A sensor on the machine looks for a fixed steel face on the side of a pneumatic cylinder. The face must lie 63.7 mm from the cylinder's axis and parallel to it, covering 6.5 to 21.5 mm ahead of the flange's rear face and 35 mm above and below the axis. The flange has a radius of 60 mm there. Two of its M8 screws are free to hold the part against the rear face; they stand 35.33 mm toward the sensor, and 35.33 mm above and below the axis. An 80 mm tube rises from the flange between them. An M8 jack screw stands 3.8 mm proud of the rear face, 20.4 mm toward the sensor and 41.8 mm below the axis. There is no load beyond vibration, the air may be damp and reach 70 °C, and 400 are wanted a year.

With no load to carry, 1.5 mm steel sheet is enough. An L shape gives foot and sensed face with a single bend, so the part is laser-cut, bent once and zinc plated against damp.

The foot lies under the two screws, in 9 mm holes. An arc of 41 mm radius is cut out of it, which clears the tube by 1 mm and lets the flag slide in from the side. The foot stops 25.5 mm short of the axis, which leaves 1.1 mm to the jack screw.

The leg runs forward past the flange's rim with 2.2 mm of air between them, and its outer face lies at 63.7 mm. It reaches 23.8 mm ahead of the flange's rear face. The flag is 85.7 mm high, which covers the sensed area and leaves 3 mm of metal outside each hole. The bend has a 2.5 mm inner radius and stays well clear of the holes.

The model, in FreeCAD:

```python
"""Flag."""

import math

import FreeCAD as App
import Part
from FreeCAD import Vector

BOLT_SQUARE = 70.66  # four M8
M8_CLEAR = 9
BOLTS = [(y * BOLT_SQUARE / 2, z * BOLT_SQUARE / 2) for y, z in ((-1, 1), (-1, -1), (1, -1), (1, 1))]
FLAG_T, FLAG_R, FLAG_H, FLAG_OUT, FLAG_IN, FLAG_LEG, FLAG_ARC = 1.5, 2.5, 85.7, 63.7, 25.5, 25.3, 41
FLAG_CORNER = 1.5

z0 = -FLAG_H / 2
bend = Vector(-FLAG_R, FLAG_T - FLAG_OUT + FLAG_R, z0)
diagonal = Vector(math.sqrt(0.5), -math.sqrt(0.5), 0)
r_out = FLAG_R + FLAG_T

p1 = Vector(0, -FLAG_IN, z0)
p2 = Vector(0, bend.y, z0)
p3 = Vector(-FLAG_R, FLAG_T - FLAG_OUT, z0)
p4 = Vector(FLAG_T - FLAG_LEG, FLAG_T - FLAG_OUT, z0)
p5 = Vector(FLAG_T - FLAG_LEG, -FLAG_OUT, z0)
p6 = Vector(-FLAG_R, -FLAG_OUT, z0)
p7 = Vector(FLAG_T, bend.y, z0)
p8 = Vector(FLAG_T, -FLAG_IN, z0)

profile = Part.Wire([
    Part.LineSegment(p1, p2).toShape(),
    Part.Arc(p2, bend + diagonal * FLAG_R, p3).toShape(),
    Part.LineSegment(p3, p4).toShape(),
    Part.LineSegment(p4, p5).toShape(),
    Part.LineSegment(p5, p6).toShape(),
    Part.Arc(p6, bend + diagonal * r_out, p7).toShape(),
    Part.LineSegment(p7, p8).toShape(),
    Part.LineSegment(p8, p1).toShape(),
])
flag = Part.Face(profile).extrude(Vector(0, 0, FLAG_H))

# outer corners of both legs
corners = []
for edge in flag.Edges:
    c = edge.CenterOfMass
    at_end = abs(c.x - p5.x) < 1e-4 or abs(c.y + FLAG_IN) < 1e-4
    if at_end and abs(abs(c.z) - FLAG_H / 2) < 1e-4:
        corners.append(edge)
flag = flag.makeFillet(FLAG_CORNER, corners)

openings = [Part.makeCylinder(FLAG_ARC, FLAG_T, Vector(0, 0, 0), Vector(1, 0, 0))]
for y, z in BOLTS[:2]:
    openings.append(Part.makeCylinder(M8_CLEAR / 2, FLAG_T, Vector(0, y, z), Vector(1, 0, 0)))

result = flag.cut(openings)
Part.show(result)
```
